- Cushions the back of a wearer of up to 100 kg against the stiff back board of a walking exoskeleton.
- Datum: the board's middle line and the height of the hip axis.
- The board's outline has its corners at a half width of 140 mm at 48 and at 160 mm up, 134 at 215, 148 at 305, 172 at 352 and 140 at its top, 374. In that order they are rounded by 20, 200, 200, 150, 16 and 40 mm, which leaves a half width of 167 mm at the widest, 347 up. The cushion covers all of it.
- Four M4 button heads, 7.6 mm across and 2.2 high, stand on the board at 98 mm either side, 62 and 300 mm up.
- Four M5 heads, 9.5 mm across, stand 2.8 mm above the board at 119 mm either side, 84.5 and 115.5 mm up.
- A sewn cloth cover goes over it. Indoor use.
- 50 a year.

The wearer must feel neither the board nor the eight screw heads on it. I use a flat sheet of foam, 25 mm thick, cut by laser to the board's own outline, so that no hard edge is left bare. A flat blank needs no mould, and the cloth cover gives the edges their roundness.

Each head gets an 18 mm hole through the foam. That leaves 4 to 5 mm round the head, so the sheet lies flat on the board and a slightly misplaced cut does no harm. The highest head stands 2.8 mm into a 25 mm sheet, which keeps it 22 mm below the front face before the foam is pressed.

The part in CadQuery (millimetres):

```python
"""Back foam."""

import cadquery as cq

POST_X = 119
PAD_SCREWS = [(x, y) for x in (98, -98) for y in (62, 300)]
STRAP_PITCH = 31
ANCHOR_AT = 100
ANCHOR_SCREWS = [(x, ANCHOR_AT + side * STRAP_PITCH / 2) for x in (POST_X, -POST_X) for side in (1, -1)]
PAD_FOAM_T = 25
PAD_EDGE = [(140, 48, 20), (140, 160, 200), (134, 215, 200), (148, 305, 150), (172, 352, 16), (140, 374, 40)]  # x, height over the hips, corner


def pad(corners, thickness):
    """A polygon; a corner with a third number is rounded by that radius."""
    body = cq.Workplane("XY").polyline([c[:2] for c in corners]).close().extrude(thickness)
    for x, y, radius in corners:
        corner = cq.selectors.NearestToPointSelector((x, y, thickness / 2))
        body = body.edges("|Z").edges(corner).fillet(radius)
    return body


def about_y(half):
    return [*half, *((-x, y, radius) for x, y, radius in reversed(half))]


result = (
    pad(about_y(PAD_EDGE), PAD_FOAM_T)
    .faces(">Z")
    .workplane(origin=(0, 0, PAD_FOAM_T))
    .pushPoints(PAD_SCREWS + ANCHOR_SCREWS)
    .hole(18)
)
```
